A rubber seal ring sits in a recess at each end of a ball nut. Something has to keep it from creeping out, without squeezing it. Depths are from the nut's end face.

1. The recess is 16.5 mm across. A groove 17.5 mm across runs round it from 1.0 to 1.8 mm deep.
2. The seal's outer face lies 1.6 mm deep and fills the recess right out to its wall.
3. An 11.95 mm shaft turns through the middle and must not be touched.
4. The load is light: seal drag and the push of fresh grease.
5. Coolant mist reaches it.
6. It is fitted by hand from the end, with no screws, 40,000 times a year.

The seal leaves 0.6 mm of the groove open, so 0.5 mm wire fits without pressing on the rubber. A round ring of that wire would disappear into the groove, which is also 0.5 mm deep, and hold nothing. Bent to a pentagon, the wire does both jobs: its corners sit in the groove, 17.5 mm across, and its sides cross the seal's face. The sides come no closer than 0.9 mm to the shaft.

Going in, the corners close from 17.5 to 16.5 mm, which takes up about π x 1 = 3 mm of the wire's round. A 5 mm gap in one side gives room for that. The corners are bent to a 1.5 mm radius, all alike and in one plane, so a simple wire bender makes the piece. Hard 301 wire springs back and does not rust in the mist.

CAD program (FreeCAD, mm):

```python
"""Wiper clip, which keeps the seal ring in. Drawn about the nut's axis; z = 0 is the wire's mid-plane, 1.25 mm deep from the nut's end face."""

from math import cos, sin, radians
import FreeCAD as App
import Part
from FreeCAD import Vector

CLIP_GROOVE_D = 17.5
WIRE_D = 0.5
CLIP_SIDES = 5
CLIP_BEND_R, CLIP_GAP = 1.5, 5


def polar(r, angle):
    return Vector(r * cos(radians(angle)), r * sin(radians(angle)), 0)


def clip_line():
    """The wire's centre line: its corners lie in the nut's groove, its gap on +x."""
    bend_centre_r = CLIP_GROOVE_D / 2 - WIRE_D / 2 - CLIP_BEND_R
    half = 180 / CLIP_SIDES
    side = bend_centre_r * cos(radians(half)) + CLIP_BEND_R
    edges = []
    last = Vector(side, CLIP_GAP / 2, 0)
    for k in range(CLIP_SIDES):
        angle = (k + 0.5) * 360 / CLIP_SIDES
        centre = polar(bend_centre_r, angle)
        start, middle, end = [centre + polar(CLIP_BEND_R, angle + a) for a in (-half, 0, half)]
        edges.append(Part.LineSegment(last, start).toShape())
        edges.append(Part.Arc(start, middle, end).toShape())
        last = end
    edges.append(Part.LineSegment(last, Vector(side, -CLIP_GAP / 2, 0)).toShape())
    return Part.Wire(edges)


line = clip_line()
profile = Part.Wire(Part.makeCircle(WIRE_D / 2, line.Edges[0].Vertexes[0].Point, Vector(0, 1, 0)))
clip = line.makePipeShell([profile], True, False)

result = clip
Part.show(result)
```
